We need the spring that opens a pair of hand pliers after each squeeze. It works round the handle rivet, which carries a nylon arbor 10 mm in diameter and 7 mm long.

Each handle is a channel, 8.24 mm wide inside, with a round-bottomed back. The inside of that back runs 22.2 mm from the rivet's axis, parallel to the handle's own line. Those lines stand 16.5° either side of the tool's centre line when open and 1.5° when shut. The channels reach 161 mm behind the rivet. Ahead of it, the jaw tails come within 11 mm of its axis. Behind it, the 5 mm stem of a sliding lock crosses between the walls on one handle's line, with a clip 9 mm across. It stands 21 mm from the rivet's axis, or 13 mm when the tool is locked shut, so the clip comes within 8.5 mm.

The spring should still press in the open tool, so that nothing rattles, and take no more than about 5 N from a hand 112 mm behind the rivet. Salt water, 20,000 a year.

A torsion coil round the rivet uses room that is already there, and its legs can lie hidden in the channels. It is 1.6 mm stainless 301 spring wire, bent on a wire former and stress relieved.

About 3.3 turns at 1.7 mm pitch make a coil 7.3 mm long, which fits between the walls. The mean diameter of 12.6 mm leaves 1 mm over the arbor. Closing winds the coil tighter, but takes only about 0.3 mm of that. The coil's outside stays within 7.6 mm of the rivet's axis, clear of the jaw tails and the lock's clip.

The legs press on the channel backs 70 mm behind the rivet. They lean from the coil's ends to the middle, where the round bottom keeps them.

The rate is about 5.5 N·mm per degree. Free legs stand 27° wider than in the open tool, so the torque runs from 0.15 N m open to 0.31 N m shut. At the hand that is 0.31 / 0.112, or under 3 N.

The model, in FreeCAD:

```python
"""Spring, drawn as it sits in the open tool; free, its legs stand 27 degrees wider.

Closing the handles winds the coil up; the legs lean in to the middle of the channels.
The origin is the middle of the coil, 0.5 mm behind the rivet's axis.
"""

from math import asin, atan2, cos, degrees, pi, radians, sin, tan
import FreeCAD as App
import Part
from FreeCAD import Vector

HANDLE_OPEN = 16.5  # degrees, each handle
SHEET = 2.28
BACK_Y = 24.5
WIRE, COIL_R, COIL_PITCH, FULL_COILS = 1.6, 6.3, 1.7, 3
ARBOR = (6.2, 10, 7)  # nylon M6 spacer on the handle rivet
LEG_START, LEG_BEND_R = 1.5, 10
LEG_SEAT = (70, BACK_Y - SHEET - WIRE / 2)  # in the round bottom of the channel
COIL_X = COIL_R - (WIRE + ARBOR[1]) / 2  # the coil bears on its arbor
OPEN = radians(HANDLE_OPEN)
LEG_TIP = Vector(
    LEG_SEAT[0] * cos(OPEN) - LEG_SEAT[1] * sin(OPEN) - COIL_X,
    LEG_SEAT[0] * sin(OPEN) + LEG_SEAT[1] * cos(OPEN),
    0,
)
LEG_ANGLE = degrees(atan2(LEG_TIP.y, LEG_TIP.x) - asin(COIL_R / LEG_TIP.Length))
COILS = FULL_COILS + (90 - LEG_ANGLE) / 180


def bent_leg(first, corner, last):
    """Edges from first to last, with a bend of LEG_BEND_R at the corner."""
    to_first = (first - corner).normalize()
    to_last = (last - corner).normalize()
    half_bend = (pi - to_first.getAngle(to_last)) / 2
    setback = LEG_BEND_R * tan(half_bend)
    bend_start = corner + to_first * setback
    bend_end = corner + to_last * setback
    bend_middle = corner + (to_first + to_last).normalize() * (
        LEG_BEND_R / cos(half_bend) - LEG_BEND_R
    )
    return [
        Part.LineSegment(first, bend_start).toShape(),
        Part.Arc(bend_start, bend_middle, bend_end).toShape(),
        Part.LineSegment(bend_end, last).toShape(),
    ]


height = COILS * COIL_PITCH
helix = Part.makeHelix(COIL_PITCH, height, COIL_R)
helix.Placement = App.Placement(
    Vector(0, 0, -height / 2), App.Rotation(Vector(0, 0, 1), 90 + LEG_ANGLE)
)
coil = helix.Edges[0]
start, end = coil.firstVertex().Point, coil.lastVertex().Point
leg_in = bent_leg(
    LEG_TIP, start - coil.tangentAt(coil.FirstParameter) * LEG_START, start
)
leg_out = bent_leg(
    end,
    end + coil.tangentAt(coil.LastParameter) * LEG_START,
    Vector(LEG_TIP.x, -LEG_TIP.y, 0),
)
path = Part.Wire([*leg_in, coil, *leg_out])

profile = Part.Wire(
    Part.makeCircle(WIRE / 2, LEG_TIP, leg_in[0].tangentAt(leg_in[0].FirstParameter))
)
result = path.makePipeShell([profile], True, False)
Part.show(result)
```
